- Upright web of an end beam in a stand that holds a 175 t nacelle, on its own legs or on a vehicle.
- Datum: middle of the lower flange's upper face.
- The beam is 3,700 long. Its two flanges, each 300 wide and 20 thick, are 200 apart, and the web stands along their outer edge.
- Legs stand under the beam's ends, centred 1,750 out. Lifting pads press up from below at 445 and 1,460 either side; stiffeners behind the web take each pad's load up.
- Greatest shear in the beam: about 220 kN, when the stand is on its eight legs.
- Its outer face and ends are in reach of people. Outdoors at times.
- Twenty a year.

The flanges take the bending, so this web only has to carry shear and keep them apart. 220 kN on 200 x 20 mm is 55 MPa, which S355 carries easily. The web is ten times as high as it is thick, so it can't buckle, and the stiffeners are needed only at the pads.

It is a plain laser-cut rectangle, 3,700 x 200 x 20. The thickness is the flanges' own. It runs the full length of the beam, flush with the flanges at both ends, and the side webs butt against its back.

There are no holes: every neighbour is welded on. The cut edges are broken by 0.5, because hands and slings meet them, and paint thins on a sharp edge. It is painted after welding.

The model, in FreeCAD:

```python
"""Stand end web, drawn lying: y = 0 is its lower edge and y runs up; z = 0 is its inner face, 130 outward of the flange's middle, and z runs outward."""

import FreeCAD as App
import Part
from FreeCAD import Vector

EDGE_BREAK = 0.5  # on the cut edges of plates that a hand meets
STAND_W = 3700
BEAM_H = 240
PLATE_T = 20


def break_edges(plate, underside=True):
    """All round a plate's outline and its cut openings."""
    levels = [0, PLATE_T] if underside else [PLATE_T]
    edges = [e for e in plate.Edges
             if any(abs(e.CenterOfMass.z - z) < 1e-3 for z in levels)]
    return plate.makeChamfer(EDGE_BREAK, edges)


def stand_web(length):
    return Part.makeBox(length, BEAM_H - 2 * PLATE_T, PLATE_T, Vector(-length / 2, 0, 0))


web = break_edges(stand_web(STAND_W))

result = web
Part.show(result)
```
